Eight a year, four per robot: one leg of the fork that holds a driven, steered wheel.

Use the wheel axle as datum. The fork's head is a flat face 52 mm above it. Two M5 screws come down through that face, 29.5 mm ahead of and behind the axle, and reach 10.5 mm below it. The axle is a 10 mm shoulder screw with a 16 mm head, which rests on the leg's outer side. The leg's inner side bears on a bearing ring 14 mm across, 21 mm from the wheel's middle. The wheel's hub turns 2 mm away from that plane.

The whole fork swivels about a vertical axis through the wheel's middle. The nearest fixed parts are 56 mm from that axis.

In a hard turn the wheel carries 280 N, and the same force pushes its tread sideways, 51 mm below the axle. The fork's other leg stands 50 mm away, inner side to inner side. Dust and carpet fluff are normal.

Sideways force decides this leg, since it bends it across its thickness. I use 10 mm 6061 plate, cut by laser.

The outline is a V: 18 mm wide below the axle, opening to two arms that are 20 mm wide at the top. This leads the load straight to the two screws, and the 30 mm slot between the arms saves mass. If this leg took all 280 N alone, the moment at the top would be 280 x 52 = 14.6 N m. Two arms of 20 x 10 mm give 667 mm³, so the stress is 22 MPa. The wheel's tilt adds 280 x 51 / 60 = 238 N of push or pull along the leg, under 1 MPa. Each screw would see about 1.6 kN.

The top edge is tapped M5, 12 mm deep, in mid-thickness. The axle hole is reamed to 10 mm, because a laser-cut hole would let the wheel rock. The outer top corners lie 47 mm from the swivel axis, inside the 56 mm available.

CAD program (build123d, mm):

```python
"""Plain fork leg, drawn lying on its outer side: the axle is on z, and +y is up, toward the fork's head."""

from build123d import *

SHEET = 3
PITCH = {3: 0.5, 4: 0.7, 5: 0.8, 6: 1, 8: 1.25}  # ISO coarse threads
WHEEL_D = 102
AXLE_Z = WHEEL_D / 2
MAIN_Z = 106
LEG_T = 10
LEG_SCREW = 29.5
LEG_H = MAIN_Z - SHEET - AXLE_Z
ORIGIN = [(0, 0)]


def circles(plane, points, d):
    with BuildSketch(plane) as sketch:
        with Locations(*points):
            Circle(d / 2)
    return sketch.sketch


def outline(points, radius=0, plane=Plane.XY):
    with BuildSketch(plane) as sketch:
        with BuildLine():
            Polyline(*points, close=True)
        make_face()
        if radius:
            fillet(sketch.vertices(), radius)
    return sketch.sketch


def facing(direction, distance, across=(1, 0, 0)):
    """The plane of a face that looks this way, so far out from the origin."""
    return Plane(Vector(direction) * distance, across, direction)


def window(sketch):
    extrude(sketch, 1000, both=True, mode=Mode.SUBTRACT)


def through(points, d, plane=Plane.XY):
    window(circles(plane, points, d))


def blind(face, points, d, depth):
    extrude(circles(face, points, d), -depth, mode=Mode.SUBTRACT)


def tapped(face, points, d, depth):
    """A blind thread, with three pitches of core hole under it."""
    blind(face, points, d, depth)
    blind(face, points, round(d - PITCH[d], 1), depth + 3 * PITCH[d])


axle_hole = 10

w = LEG_SCREW + 5.5
with BuildPart() as leg:
    with BuildSketch() as side:
        add(outline([(-9, -12), (9, -12), (w, LEG_H - 20), (w, LEG_H), (15, LEG_H), (15, 18), (-15, 18), (-15, LEG_H), (-w, LEG_H), (-w, LEG_H - 20)]))
        fillet([v for v in side.vertices() if v.Y < LEG_H], 7)
    extrude(amount=LEG_T)
    through(ORIGIN, axle_hole)
    tapped(facing((0, 1, 0), LEG_H), [(s * LEG_SCREW, -LEG_T / 2) for s in (-1, 1)], 5, 12)

result = leg.part
```
